One wheel has to fill three places in a school robot: carrying a tyre, taking a drive band, and rolling along walls as a feeler's tip. Each robot has two of each, so 18,000 a year.

All run dry on brass sleeves of 6.5 mm diameter. A single wheel has a sleeve 7.7 mm long; a tyre wheel and a band wheel, bolted face to face, share one of 15 mm. Two 3/16-24 screws join the pair, 20 mm each side of the axis.

The tyre is a rubber ring of 45 mm bore and 4.5 mm cord, and must run at 58 mm outside diameter, with the rim inside that. The band is flat, 3 × 1 mm. A wall knocks the rim with 10 N. The kit wants 5 mm holes on a 10 mm grid. Tools may have two side slides.

The tyre fixes the groove's floor: 58 less two cords is 49 mm, which stretches the ring by 9%. A round floor with flanks at 20° seats the cord, and the flat band runs in the same groove. The rim is 54 mm, so the tyre stands 2 mm proud.

I mould it in nylon, which is tough and runs dry on brass. Two slides form the groove. The width is 7.3 mm, leaving 0.4 mm of end play on either sleeve.

One side is hollowed to a 2 mm web, with 1.6 mm left under the groove. Four 8 mm bosses at 20 mm radius keep the full width. When two wheels meet open side to open side, the bosses touch and carry the bolts' clamp, not the webs. The bore is 6.75 mm with a lead-in, in a 10.5 mm hub. Eight more holes through the web complete the kit's grid.

The model, in build123d:

```python
"""Pulley."""

import math
from build123d import *

PITCH = 20  # row's default step; this wheel's holes follow PULLEY_GRID instead
HOLE = 5  # clearance for the kit's 3/16-24 screws
DRAFT, RIB_DRAFT = 1, 0.5
WALL = 2
LEAD_IN = 0.3
ROOT = 0.5  # inside corners of mouldings
PULLEY_D, PULLEY_W = 54, 7.3
GROOVE_D = 49  # at the floor
GROOVE_FLARE = 20
PULLEY_GRID = 10  # eight holes on this grid, four more at twice the distance
RIM_WALL, HUB_D, BOLT_BOSS_D = 1.6, 10.5, 8  # the open side
BORE = 6.75  # of wheels and rollers, which run on sleeves
TYRE_CORD = 4.5  # a ring of 45 bore, stretched into the groove
ON_FLOOR = (Align.CENTER, Align.CENTER, Align.MIN)


def slope(height, angle=DRAFT):
    return height * math.tan(math.radians(angle))


def row(count, step=PITCH):
    """Evenly spaced places, centred on 0."""
    return [(k - (count - 1) / 2) * step for k in range(count)]


def core_pin(d, depth):
    """A moulded hole from z = 0 up to depth, with draft; d is its narrow end."""
    return Solid.make_cone(d / 2 + slope(depth, RIB_DRAFT), d / 2, depth)


def pulley_blank():
    """The disc with its groove, which takes the tyre or the band."""
    flare, cord = math.radians(GROOVE_FLARE), TYRE_CORD / 2
    middle, centre = PULLEY_W / 2, GROOVE_D / 2 + cord
    knee_r, knee_z = centre - cord * math.sin(flare), cord * math.cos(flare)
    mouth = knee_z + slope(PULLEY_D / 2 - knee_r, GROOVE_FLARE)
    with BuildPart() as blank:
        with BuildSketch(Plane.XZ) as section:
            with BuildLine():
                Polyline((knee_r, middle + knee_z), (PULLEY_D / 2, middle + mouth), (PULLEY_D / 2, PULLEY_W), (0, PULLEY_W),
                         (0, 0), (PULLEY_D / 2, 0), (PULLEY_D / 2, middle - mouth), (knee_r, middle - knee_z))
                ThreePointArc((knee_r, middle - knee_z), (GROOVE_D / 2, middle), (knee_r, middle + knee_z))
            make_face()
            fillet(section.vertices().group_by(Axis.X)[-1].sort_by(Axis.Y)[1:3], LEAD_IN)
        revolve(axis=Axis.Z)
    return blank.part


with BuildPart() as pulley:
    add(pulley_blank())
    with BuildSketch() as hollow:
        Circle(GROOVE_D / 2 - RIM_WALL)
        with PolarLocations(2 * PULLEY_GRID, 4):
            Circle(BOLT_BOSS_D / 2, mode=Mode.SUBTRACT)
        fillet(hollow.vertices().filter_by(lambda v: abs(v.X * v.Y) > PULLEY_GRID), WALL / 2)
    extrude(amount=PULLEY_W - WALL, taper=DRAFT, mode=Mode.SUBTRACT)
    Cone(HUB_D / 2, HUB_D / 2 + slope(PULLEY_W), PULLEY_W, align=ON_FLOOR)
    fillet(pulley.faces().filter_by(Plane.XY).sort_by(Axis.Z)[-2].edges(), ROOT)
    with Locations(*[(x, y) for x in row(3, PULLEY_GRID) for y in row(3, PULLEY_GRID) if x or y]):
        Hole(HOLE / 2)
    with PolarLocations(2 * PULLEY_GRID, 4):
        add(core_pin(HOLE, PULLEY_W), mode=Mode.SUBTRACT)
    add(core_pin(BORE, PULLEY_W), mode=Mode.SUBTRACT)
    Cone(BORE / 2 + LEAD_IN, BORE / 2, LEAD_IN, align=ON_FLOOR, mode=Mode.SUBTRACT)

result = pulley.part
```
